Under a drone hangs a camera, 60 × 40 × 34 mm, that rolls ±50° and pitches −95 to +30°; design the part that turns it in yaw and shields it from rain. From the point where the three axes cross, x to port and y aft, the yaw motor's face is 45 mm above (four M3 on a 19 mm circle, 8 mm bore) and the roll motor's back is at y 46.5 (four M2.5 on 15 mm, 6 mm bore, a 2 × 4.5 mm plug 9.5 mm toward +x). The roll motor turns an arm 12 mm wide, at y 31 to 33.5, that points toward +x. Yaw must stop at ±165° on a fixed 7 mm screw head, 25 mm ahead of the yaw axis and 59 to 63 mm up, and roll at ±50°. A payload begins 65 mm behind the yaw axis; peak torques are 0.06 N m in yaw and 0.03 in roll.

Bracket, rain cover and end stops can be one part if it is sintered from nylon, and a light part suits the small yaw motor. The walls are 2.5 mm; roof and back, which carry the motors, are 3 mm.

The hood is 102 mm wide, and its rear corners are cut off by 21 mm so that it sweeps a radius of only 58.5 mm, clear of the payload. A notch 77 mm wide and 37 mm high opens the front for the camera's view. Behind the camera the skirt hangs 14 mm lower.

A lug on the roof, behind the yaw axis, meets the screw head at either end of the turn. Two 7 mm pegs, 22 mm from the roll axis, meet the roll arm's edges. The forces are small: 0.06 N m at 25 mm is 2.4 N. The yaw screws are countersunk from inside, so their heads stay out of the camera's way. The leads pass through the yaw bore and a slot high in the back.

The model, in build123d:

```python
"""Gimbal hood."""

import math
from build123d import *

CLEAR = {2.5: 2.9, 3: 3.4, 4: 4.5, 5: 5.5}
HOOD_H = 58
HOOD_W = 102
HOOD_FRONT, HOOD_T, HOOD_ROOF = 30, 2.5, 3
HOOD_NOTCH_W, HOOD_NOTCH_H = 77, 37
HOOD_SKIRT = 14  # how much lower the hood ends behind the camera
HOOD_CORNER = 21  # cut off its rear corners, so that it sweeps a radius of 58.5
EYE_DROP = 45  # from the hood's top to the roll and pitch axes
YAW_MOTOR = (35, 18, 8, 19, 3)  # diameter, height, bore, screw circle, thread
TILT_MOTOR = (28, 13, 6, 15, 2.5)
MICRO_HOLE = (3, 5.5)
TILT_JACK = 9.5
YAW_RANGE = (-165, 165)
ROLL_RANGE = (-50, 50)
YAW_STOP_R, YAW_STOP_D, YAW_LUG_L = 25, 7, 10  # the fixed screw's head, and a lug on the hood
ROLL_STOP = (22, 7)
STOP_PLAY = 0.03
CRANK_BACK = 31
CRANK_T = 2.5
CRANK_W = 12
HOOD_BACK = CRANK_BACK + CRANK_T + TILT_MOTOR[1] + HOOD_ROOF


def polar(r, angle):
    return r * math.cos(math.radians(angle)), r * math.sin(math.radians(angle))


def ring_of(pcd, count, start=45):
    return [polar(pcd / 2, start + 360 * k / count) for k in range(count)]


def round_bar(at, way, d, length):
    return Solid.make_cylinder(d / 2, length, Plane(at, z_dir=way))


def drill(at, way, d, depth, lead=0.0):
    """A hole from a point on a face, with a 45 degree lead-in."""
    add(round_bar(at, way, d, depth), mode=Mode.SUBTRACT)
    if lead:
        add(Solid.make_cone(d / 2 + lead, d / 2, lead, Plane(at, z_dir=way)), mode=Mode.SUBTRACT)


def outline(corners):
    """A face from corners (x, y) or (x, y, radius)."""
    with BuildSketch() as sketch:
        with BuildLine():
            Polyline(*[c[:2] for c in corners], close=True)
        make_face()
        for c in corners:
            if len(c) > 2:
                fillet(sketch.vertices().sort_by_distance((*c[:2], 0))[0], c[2])
    face = sketch.face()
    return face if face.normal_at().Z > 0 else -face


def stop_pegs(stop, angles):
    """The two pegs that a leg of the roll arm meets when it has turned by these angles from the first axis."""
    r, d = stop
    beside = math.degrees(math.asin((CRANK_W / 2 + d / 2 + STOP_PLAY) / r))
    return [polar(r, angle + math.copysign(beside, angle)) for angle in angles]


def hood_plan(wall, back, corner):
    w, y = HOOD_W / 2 - wall, HOOD_BACK - back
    return outline([(-w, wall - HOOD_FRONT), (w, wall - HOOD_FRONT), (w, y - corner), (w - corner, y), (corner - w, y), (-w, y - corner)])


low, roof, back = EYE_DROP - HOOD_H, EYE_DROP - HOOD_ROOF, HOOD_BACK - HOOD_ROOF
lug = 2 * (polar(YAW_STOP_R, 180 - YAW_RANGE[1])[1] - YAW_STOP_D / 2 - STOP_PLAY)
with BuildPart() as hood:
    side = outline([(-HOOD_FRONT, low), (HOOD_BACK, low - HOOD_SKIRT), (HOOD_BACK, EYE_DROP), (-HOOD_FRONT, EYE_DROP)])
    extrude(Plane.YZ * side, amount=HOOD_W / 2, both=True)
    extrude(hood_plan(0, 0, HOOD_CORNER), amount=HOOD_H, both=True, mode=Mode.INTERSECT)
    fillet([e for e in hood.edges() if e.center().Z > low + 1], 2)
    extrude(Pos(0, 0, roof) * hood_plan(HOOD_T, HOOD_ROOF, HOOD_CORNER - 2), amount=-HOOD_H - HOOD_SKIRT, mode=Mode.SUBTRACT)
    with Locations((0, -HOOD_FRONT, low - 1)):
        Box(HOOD_NOTCH_W, 2 * HOOD_T, HOOD_NOTCH_H + 1, align=(Align.CENTER, Align.MIN, Align.MIN), mode=Mode.SUBTRACT)
    with BuildSketch(Plane.XZ.offset(-YAW_STOP_R)):
        top = EYE_DROP + YAW_MOTOR[1] - 1.5
        add(outline([(-lug, EYE_DROP), (lug, EYE_DROP), (lug / 2, top - 4), (lug / 2, top), (-lug / 2, top), (-lug / 2, top - 4)]))
    extrude(amount=YAW_LUG_L / 2, both=True)
    for x, z in stop_pegs(ROLL_STOP, ROLL_RANGE):
        add(round_bar((x, back, z), (0, -1, 0), ROLL_STOP[1], back - CRANK_BACK + 0.5))
    for x, y in ring_of(YAW_MOTOR[3], 4):
        drill((x, y, roof), (0, 0, 1), CLEAR[3], HOOD_ROOF, 1.66)
    drill((0, 0, roof), (0, 0, 1), YAW_MOTOR[2], HOOD_ROOF)
    with BuildSketch(Plane.XZ.offset(-back)):
        with Locations(*ring_of(TILT_MOTOR[3], 4)):
            Circle(CLEAR[2.5] / 2)
        Circle(TILT_MOTOR[2] / 2)
        with Locations((TILT_JACK, 0)):
            RectangleRounded(*MICRO_HOLE, 1)
        with Locations((0, roof - 2.5)):
            SlotOverall(10, 4.6)  # the harness's way
    extrude(amount=-HOOD_ROOF, mode=Mode.SUBTRACT)

result = hood.part
```
